Hardened tubes with sharp edges, 2.5 to 4.5 mm across, press through leather and land on this part. It must back the cut without blunting them.

- Datum: the centre of its seat, on the outside of a 2 mm steel jaw.
- The jaw has a 7 x 5.7 mm opening with 2 mm corner radii, centred on the datum.
- Behind the jaw stands a steel cup with a 6.7 mm bore, 5.4 mm deep. An M4 x 8 screw comes through its 1.6 mm floor.
- The working face lies 4 mm in front of the seat.
- Tubes land up to 1 mm off centre.
- Load: 760 N in use, 1,760 N in abuse.
- It may not turn or work loose, and should be replaceable.
- Dry indoor use.
- 100,000 a year.

Brass C360 is soft enough to dent before a hardened edge does, and it turns and taps well. The anvil is turned, drilled and tapped from bar, and faced on its working side.

The disc is 13 mm across. With a 4.5 mm tube 1 mm off centre, more than 3 mm of brass remains outside the edge.

A 6.5 mm stem passes through the jaw. Two milled flats, 5.5 mm apart, fit the 5.7 mm opening and stop it turning. The stem is 7 mm long, so 5 mm stands behind the sheet. The cup is 5.4 mm deep, so the screw clamps the jaw before the stem can touch the cup's floor.

The M4 thread is 7.2 mm deep and the drilling 8.4 mm, so the tap has room and the screw cannot bottom. The flats leave only 0.75 mm of brass beside the thread, so the screw must be tightened with care. Repeated punching can work a screw tightened so lightly loose, so it goes in with medium-strength thread lock, which a hex key can still undo when the anvil is replaced. Each new anvil needs a fresh drop.

CAD program (FreeCAD, mm):

```python
"""Anvil."""

from math import radians, tan

import FreeCAD as App
import Part
from FreeCAD import Vector

M4 = 4  # the screw goes in with medium-strength thread lock
ANVIL_D, ANVIL_H, ANVIL_EDGE = 13, 4, 0.2
STEM_D = 6.5
STEM_FLATS = 5.5
STEM_L = 7
STEM_CHAMFER = 0.3
TAP_DRILL, TAP_DEPTH, DRILL_DEPTH = 3.3, 7.2, 8.4

floor = DRILL_DEPTH - STEM_L
profile = [
    Vector(0, 0, ANVIL_H),
    Vector(ANVIL_D / 2 - ANVIL_EDGE, 0, ANVIL_H),
    Vector(ANVIL_D / 2, 0, ANVIL_H - ANVIL_EDGE),
    Vector(ANVIL_D / 2, 0, 0),
    Vector(STEM_D / 2, 0, 0),
    Vector(STEM_D / 2, 0, STEM_CHAMFER - STEM_L),
    Vector(STEM_D / 2 - STEM_CHAMFER, 0, -STEM_L),
    Vector(M4 / 2, 0, -STEM_L),
    Vector(M4 / 2, 0, TAP_DEPTH - STEM_L),
    Vector(TAP_DRILL / 2, 0, TAP_DEPTH - STEM_L),
    Vector(TAP_DRILL / 2, 0, floor),
    Vector(0, 0, floor + TAP_DRILL / 2 * tan(radians(20))),
]
anvil = Part.Face(Part.makePolygon(profile + profile[:1])).revolve(
    Vector(0, 0, 0), Vector(0, 0, 1), 360
)
flats = [
    Part.makeBox(STEM_D, STEM_D, STEM_L, Vector(x, -STEM_D / 2, -STEM_L))
    for x in (-STEM_FLATS / 2 - STEM_D, STEM_FLATS / 2)
]

result = anvil.cut(flats).removeSplitter()
Part.show(result)
```
